This needle opens and shuts the glue path of a dispensing valve. Zero is the sharp edge of the seat's 2 mm orifice; heights go up from there.

A piston pulls the needle up by 2 mm. Its M4 thread starts at 75 mm and is 9 mm deep. On the way down the needle runs through an O-ring at about 61 mm, a guide of 4.1 mm bore from 60 to 40 mm, and a second O-ring at about 38 mm. Both rings are sized for a 4 mm rod. Around the lower end the bore is 6 mm.

Needle and piston are fitted together from above, so the lower end passes both rings. Closing force reaches 195 N, at every dot of glue. The medium is silicone, cleaned off with solvent. The seat is soft stainless steel. Make 300 a year.

The end that shuts thousands of times must outlast the seat, and the stem must not wear its O-rings. I use 420 stainless, which can be hardened. Point and M4 thread are turned soft; after hardening, stem, taper and point are ground.

The stem stays at 4 mm from the taper behind the point to the thread, as rings and guide require. The thread is at the top, so it never passes through a seal.

The point is a 90 degree cone, cut off at 1 mm diameter. It closes on the 2 mm edge and reaches 0.5 mm into the orifice. After the 2 mm lift the tip stands 1.5 mm clear. The narrowest gap, from the tip's rim to the orifice's edge, is 1.58 mm wide: π × (1 + 0.5) × 1.58 = 7.4 mm² against 3.1 mm² in the orifice, so the needle does not throttle the flow. The cone alone would not lead the needle safely through the O-rings: its 45 degrees a side are too steep, where O-rings need 15 to 20, and a sharp corner at the 4 mm stem could cut them. So the needle has a taper of 15 degrees a side behind the cone, from 2.8 mm diameter to 4 mm and so 0.6 / tan 15° = 2.2 mm long, with its corners rounded to 0.5 mm and polished. It starts inside the rings, which are at least 3 mm wide before the needle enters, and the cone still closes on the 2 mm edge.

Total length is 83.5 mm, with 8 mm of thread in the piston.

The model, in CadQuery:

```python
"""Valve needle. The edge of the seat's orifice, the brief's zero, lies at z = -15."""

import cadquery as cq

SEAT_EDGE = -15
ORIFICE = 2
NEEDLE_D = 4
NEEDLE_TOP = 68
LEAD_IN_D, LEAD_IN_L, LEAD_IN_R = 2.8, 2.24, 0.5  # 15 degrees a side, rounded and polished, to spare the O-rings
LEAD_IN_Z = SEAT_EDGE + (LEAD_IN_D - ORIFICE) / 2
NEEDLE_POINT = [(ORIFICE - 1, SEAT_EDGE - 0.5), (LEAD_IN_D, LEAD_IN_Z), (NEEDLE_D, LEAD_IN_Z + LEAD_IN_L)]


def lathe(corners):
    """Revolves (diameter, z) corners about z."""
    return cq.Workplane("XZ").polyline([(d / 2, z) for d, z in corners]).close().revolve(360, (0, 0), (0, 1))


needle = lathe([(0, NEEDLE_POINT[0][1]), *NEEDLE_POINT, (NEEDLE_D, NEEDLE_TOP - 0.5), (NEEDLE_D - 1, NEEDLE_TOP), (0, NEEDLE_TOP)])

# Both ends of the lead-in
needle = (
    needle.edges("%CIRCLE")
    .edges(cq.selectors.BoxSelector((-1, -1, LEAD_IN_Z - 0.1), (1, 1, LEAD_IN_Z + LEAD_IN_L + 0.1)))
    .fillet(LEAD_IN_R)
)

result = needle
```
